A bench sample processor has a round base drum, and customers hook a 1 kg magnetic stirrer onto its side; this part gives the hook its lip. The drum offers a seat 260 mm in diameter and 16 mm high, with five M4 threads at 72° steps, one of them at the front, 9 mm above the seat's lower end; above the seat the drum is 250 mm across. The hook needs an upright lip 5 mm thick, with 4 mm of depth and 4 mm of room behind it, and the part sees splashes of dilute acid and rinse water. We need 400 a year.

The lip has to stand clear of the drum, so a plain band that is taller than its seat does the whole job. It is 21 high on a seat of 16, which leaves the top 5 free, with 5.1 behind it where the drum steps in.

A strip of 5 mm aluminium 5052-H32 is laser-cut and rolled to 260.2 inside. This alloy rolls without cracking and stands splashes under its black paint. The ring stays open by 2° at the rear, so it closes onto the seat without a weld and takes up the scatter of rolling.

Five countersunk M4 holes, 9 above the lower edge, meet the drum's threads. The heads lie flush, so the hook can sit over a screw too. With the stirrer's weight 50 mm out, 0.5 N m on a 30 mm width gives 6 × 500 / (30 × 25) = 4 MPa.

CAD program (FreeCAD, mm):

```python
"""Stirrer rail."""

import math
import FreeCAD as App
import Part
from FreeCAD import Vector

CLEARANCE = {2: 2.4, 2.5: 2.9, 3: 3.4, 4: 4.5, 5: 5.5, 6: 6.6}  # ISO 273 medium
SUNK_HEAD = 2.24  # ISO 10642 head, in thread diameters


def polar(r, angle, z=0):
    return Vector(r * math.cos(math.radians(angle)), r * math.sin(math.radians(angle)), z)


def sunk_hole(m, at, way, depth):
    """A through hole for a countersunk screw: its mouth, the way that the drill goes and its depth."""
    d, sink = CLEARANCE[m], round(SUNK_HEAD * m, 2)
    start = at - way * 0.5
    hole = Part.makeCylinder(d / 2, depth + 1, start, way)
    head = Part.makeCone(sink / 2 + 0.5, d / 2, (sink - d) / 2 + 0.5, start, way)
    return hole.fuse(head)


BEAD_R = 130
RAIL_Z, RAIL_H, RAIL_T, RAIL_GAP = 87, 21, 5, 2
RAIL_R = BEAD_R + 0.1
RAIL_ANGLES, RAIL_SCREW_Z = [-90 + 72 * k for k in range(-2, 3)], 96

rail = Part.makeCylinder(RAIL_R + RAIL_T, RAIL_H, Vector(0, 0, 0), Vector(0, 0, 1), 360 - RAIL_GAP)
rail = rail.cut(Part.makeCylinder(RAIL_R, RAIL_H))
rail.rotate(Vector(0, 0, 0), Vector(0, 0, 1), 90 + RAIL_GAP / 2)
for a in RAIL_ANGLES:
    rail = rail.cut(sunk_hole(4, polar(RAIL_R + RAIL_T, a, RAIL_SCREW_Z - RAIL_Z), polar(-1, a), RAIL_T))

result = rail
Part.show(result)
```
